- Job: hold a motor's rear bearing true to the housing and carry the circuit boards.
- Datum: mounting face, z = 0, rear positive.
- Steel shield plate, 38 mm bore, z −0.5 to 0, clamped between housing and mounting face.
- Housing register 58 mm H7, z −0.5 to 3.5; M2 screws on a 53.6 mm circle at 24.5°, 144.5°, 264.5°; 2 mm dowel at 174.5°.
- Cover: 58 mm register behind z = 3.5; its M2 screws pass on a 54.5 mm circle at 84.5°, 204.5°, 324.5°.
- Bearing 17 × 23 × 4 mm, z −8 to −4, free to slide, pushed forward by a 15 N wave spring 1 mm high.
- Rotor ends at z = −3.5, with a 27 mm recess round the bearing. Windings, 38.6 mm inside, end at z = −1.
- Encoder disc 34 mm, z −1.5 to 1.2, on a 19.6 mm neck.
- Encoder board at z = 2.5; four M2 studs on a 48 mm circle at 13°, 110°, 218°, 307°.
- Lead grommets at radius 22.5 mm: 9 × 4 mm at −78°, 4.7 mm at 130°.
- 1,500 yearly.

Bearing seat and register decide how true the rotor runs, so both are turned in one chucking from 6061-T6. Holes and slots are then milled from the rear.

To save length, the bearing seat is a 26 mm hub that reaches into the rotor's recess with 0.5 mm all round. A 37.4 mm dish lies inside the windings. Its 1 mm floor backs the wave spring and clears the rotor and the encoder disc by 0.5 mm each.

The plate is 2.5 mm thick, which gives the board studs 2.5 mm of thread. A lip, 57.98 mm outside and up to z = 4.5, fits the housing and stands out 1 mm to centre the cover too. I cut gaps in it for the cover screws and the dowel. Spot faces sink the carrier's own screw heads by 1 mm.

The dowel hole is 2.2 mm, because the register does the centring.

CAD program (OpenSCAD, mm):

```openscad
/*
Carrier. It is built with z = 0 at the hub's front end, 8 mm in front of the mounting face; rear is positive.

The Z_ values are heights above the actuator's output face, where the mounting face lies at 49.5.
*/

$fn = 96;
eps = 0.01;

Z_REAR_BEARING = 41.5;
Z_DISH = 46.5;
Z_SHIELD = 49;
Z_ENCODER_BOARD = 52;
EDGE = 0.2;  // chamfers
LEAD_IN = 0.3;
SLIP = 0.02;
REGISTER_D = 58;
CARRIER_CIRCLE = 53.6;
CARRIER_FIRST = 24.5;
DOWEL_ANGLE = 174.5;
DOWEL_D = 2;
COVER_CIRCLE = 54.5;
COVER_FIRST = 84.5;
PLUG_TURN = -14;
ROTOR_BEARING = [17, 23, 4];
OUTER_SHOULDER = 21.4;
CARRIER_HUB_D = 26;
DISH_D = 37.4;
DISH_BORE = 35;
DISH_T = 1;
SHIELD_T = 0.5;
Z_CARRIER_SEAT = 51;
SPOT_D = 4.6;
LIP_BORE = 55.2;
LIP_H = 2;
LIP_GAP = 3;
POST_CIRCLE = 48;
POST_ANGLES = [27, 124, 232, 321];
POST_HOLE = 2;
BOARD_HOLE = 2.2;
NTC_ANGLE = 144;
// windows in the carrier; the plugs pass through their grommets
LEAD_R = 22.5;
LEAD_ANGLE = -64;
LEAD_SLOT = [9, 4];
NTC_HOLE = 4.7;
Z_CARRIER_RIM = Z_SHIELD + SHIELD_T;

function unit(v) = v / norm(v);

// Half section of a round piece as [radius, height above base]. A corner is [diameter, height] or [diameter, height, chamfer].
function outline(base, corners) =
    let (n = len(corners), raw = [for (c = corners) [c[0] / 2, c[1] - base]])
    [for (k = [0 : n - 1])
        each (len(corners[k]) == 3
            ? [for (j = [k + n - 1, k + 1]) raw[k] + unit(raw[j % n] - raw[k]) * corners[k][2]]
            : [raw[k]])];

module polar(r, angle) {
    rotate([0, 0, angle]) translate([r, 0, 0]) children();
}

// Slot along x, length between the centres of its ends
module slot(length, width) {
    hull()
        for (x = [-length / 2, length / 2])
            translate([x, 0]) circle(d = width);
}

Z_CARRIER = Z_REAR_BEARING;
Z_LIP = Z_ENCODER_BOARD + LIP_H;  // the lip centres the cover
CARRIER = outline(Z_CARRIER, [
    [ROTOR_BEARING[1], Z_CARRIER, LEAD_IN],
    [CARRIER_HUB_D, Z_CARRIER, EDGE],
    [CARRIER_HUB_D, Z_DISH],
    [DISH_D, Z_DISH, LEAD_IN],
    [DISH_D, Z_CARRIER_RIM],
    [REGISTER_D - SLIP, Z_CARRIER_RIM, LEAD_IN],
    [REGISTER_D - SLIP, Z_LIP, LEAD_IN],
    [LIP_BORE, Z_LIP, EDGE],
    [LIP_BORE, Z_ENCODER_BOARD],
    [DISH_BORE, Z_ENCODER_BOARD, EDGE],
    [DISH_BORE, Z_DISH + DISH_T],
    [OUTER_SHOULDER - 0.8, Z_DISH + DISH_T],
    [OUTER_SHOULDER - 0.8, Z_DISH],
    [ROTOR_BEARING[1], Z_DISH]
]);
LIP_GAPS = [for (k = [0 : 2]) COVER_FIRST + 120 * k, DOWEL_ANGLE];

top = Z_ENCODER_BOARD - Z_CARRIER;

module hole(d) {
    translate([0, 0, -eps]) cylinder(d = d, h = top + 2 * eps);
}

difference() {
    rotate_extrude($fn = 288) polygon(CARRIER);

    // screw seats
    for (k = [0 : 2])
        polar(CARRIER_CIRCLE / 2 + 1, CARRIER_FIRST + 120 * k)
            translate([0, 0, Z_CARRIER_SEAT - Z_CARRIER])
                linear_extrude(Z_LIP - Z_CARRIER_SEAT + eps) slot(2, SPOT_D);

    // gaps in the lip
    for (a = LIP_GAPS)
        polar(LIP_BORE / 2, a)
            translate([-LIP_GAP, -LIP_GAP / 2, top])
                cube([2 * LIP_GAP, LIP_GAP, LIP_H + eps]);

    // cover and carrier screws
    for (k = [0 : 2]) {
        polar(COVER_CIRCLE / 2, COVER_FIRST + 120 * k) hole(BOARD_HOLE);
        polar(CARRIER_CIRCLE / 2, CARRIER_FIRST + 120 * k) hole(BOARD_HOLE);
    }

    // posts
    for (a = POST_ANGLES)
        polar(POST_CIRCLE / 2, a + PLUG_TURN) hole(POST_HOLE);

    // dowel
    polar(CARRIER_CIRCLE / 2, DOWEL_ANGLE) hole(DOWEL_D + 0.2);

    // NTC and motor leads
    polar(LEAD_R, NTC_ANGLE + PLUG_TURN) hole(NTC_HOLE);
    polar(LEAD_R, LEAD_ANGLE + PLUG_TURN)
        translate([0, 0, -eps])
            linear_extrude(top + 2 * eps)
                rotate(90) slot(LEAD_SLOT[0] - LEAD_SLOT[1], LEAD_SLOT[1]);
}
```
